Design the working end of a fire poker that pulls and turns burning logs.

- It is welded to the flat end of an 8 mm round steel rod; take that face's centre as the datum.
- It should hook over a log from above and steady it at two points, so that the log does not roll off.
- It works inside a bowl with a 360 mm mouth.
- Pull: 100 N along the rod, all of it on one point in the worst case.
- 20 N downward at the tips.
- Embers and flames for short spells; it is not left in the fire.
- 20,000 a year.

Two points from one piece of wire: it is bent from tip to tip, so only the joint to the rod needs welding. The wire is S355, 6 mm thick and painted.

The V opens 28 degrees to each side. Its prongs reach 90 mm, which sets the tips about 84 mm apart. Each prong runs level for 60 mm, climbs about 7 mm, then turns down to 20 mm below the V as a hook. The crown just touches the rod's end, and weld fills the flares beside it.

With 100 N on one tip, the lever to the crown is 47 mm: 4,700 / 21.2 = 220 MPa, or about 330 MPa on the inside of the tight bend, just under the 355 MPa yield. A 5 mm wire would reach about 380 MPa even before that rise, and bend.

The crown's 7 mm centre-line radius is tight, so first bends are checked for cracks. The tips have 0.5 mm chamfers.

The model, in CadQuery:

```python
"""Poker fork."""

from math import cos, radians, sin, tan
import cadquery as cq

WIRE_D = 6
WIRE_CHAMFER = 0.5
FORK_ANGLE, APEX_R, HOOK_R, KNEE, PRONG, RAMP_ANGLE, TIP_DROP = 28, 7, 12, 60, 90, 23, 20  # the V as tight as the wire bears


def fork_path():
    """The wire's middle line from tip to tip; the crown of the V touches x = 0."""
    apex = cq.Vector(APEX_R / sin(radians(FORK_ANGLE)) - APEX_R - WIRE_D / 2, 0, 0)
    way = cq.Vector(-cos(radians(FORK_ANGLE)), -sin(radians(FORK_ANGLE)), 0)
    rise = (PRONG - KNEE) * tan(radians(RAMP_ANGLE))
    near = [
        apex + way * PRONG + cq.Vector(0, 0, -TIP_DROP),
        apex + way * PRONG + cq.Vector(0, 0, rise),
        apex + way * KNEE,
    ]
    far = [cq.Vector(p.x, -p.y, p.z) for p in near[::-1]]
    return [*near, apex, *far], [HOOK_R, HOOK_R, APEX_R, HOOK_R, HOOK_R]


def rounded_wire(points, radii):
    """A polyline in space with an arc of the given radius at each inner corner."""
    edges = []
    start = points[0]
    for before, corner, after, r in zip(points, points[1:], points[2:], radii):
        back = (before - corner).normalized()
        ahead = (after - corner).normalized()
        half = back.getAngle(ahead) / 2
        setback = r / tan(half)
        arc_start = corner + back * setback
        arc_mid = corner + (back + ahead).normalized() * (r / sin(half) - r)
        arc_end = corner + ahead * setback
        edges.append(cq.Edge.makeLine(start, arc_start))
        edges.append(cq.Edge.makeThreePointArc(arc_start, arc_mid, arc_end))
        start = arc_end
    edges.append(cq.Edge.makeLine(start, points[-1]))
    return cq.Wire.assembleEdges(edges)


corners, radii = fork_path()
path = cq.Workplane(obj=rounded_wire(corners, radii))

fork = (
    cq.Workplane("XY", origin=corners[0].toTuple())
    .circle(WIRE_D / 2)
    .sweep(path)
    .faces("|Z")
    .edges()
    .chamfer(WIRE_CHAMFER)
)

result = fork
```
